The shuttle's toothed belt needs a return roller at its far end. It turns on a fixed axle inside an open-topped aluminium channel.

Zero is the roller's axis. The channel is 34 mm wide inside, and its floor is 30 below the axis. The belt is an AT5, 16 wide, with its teeth inward. Their tips must run on a diameter of 48.1, the outside diameter of the toothed pulley at the drive end, so that the two strands stay nearly parallel. Two 6001 bearings, 12 x 28 x 8, sit on the axle with their outer faces 22 apart.

The belt pulls with up to 790 N in each strand, at 500 mm/s. Dry, with some oil mist. 40 a year.

Nothing is driven here, so the belt can run on its tooth tips over a plain tread of 48.1 mm; cut teeth would only add cost. The roller is 22 wide, flush with the bearings, which leaves 6 mm to each channel wall. Two rims of 2 mm leave 18 for the 16 mm belt. At 52 mm diameter they clear the floor by 4 mm.

The two strands load it with up to 1,580 N, 790 N a bearing. The outer rings turn against that load and would creep in a loose seat, so the seats are 27.985 for a light press fit. Between them a land 6 wide, bored to 24, is the shoulder for both bearings.

There are 10 mm of metal under the tread, so aluminium 6061 is strong enough and light on the moving frame. Tread and first seat are turned in one holding, the second seat in soft jaws.

The model, in CadQuery:

```python
"""Idler. The transfer belt runs on its teeth round this flanged roller."""

import cadquery as cq

BEARING_6001 = (12, 28, 8)
BEARING_PRESS = 0.015
LEAD_IN = 0.5
IDLER_W = 22
IDLER_FLANGE = 52

AT5_TIP_D = 48.1


def half_section(*points):
    """The half section (radius, z) of a round piece on the z axis."""
    return cq.Workplane("XZ").polyline(points).close()


seat, lip, tread, rim = (BEARING_6001[1] - BEARING_PRESS) / 2, BEARING_6001[1] / 2 - 2, AT5_TIP_D / 2, IDLER_FLANGE / 2
face, land = IDLER_W / 2, IDLER_W / 2 - BEARING_6001[2]
half = [(lip, land), (seat, land), (seat, face - LEAD_IN), (seat + LEAD_IN, face), (rim, face), (rim, face - 2), (tread, face - 2)]
idler = half_section(*half, *((r, -z) for r, z in reversed(half))).revolve(360, (0, 0, 0), (0, 1, 0))

result = idler
```
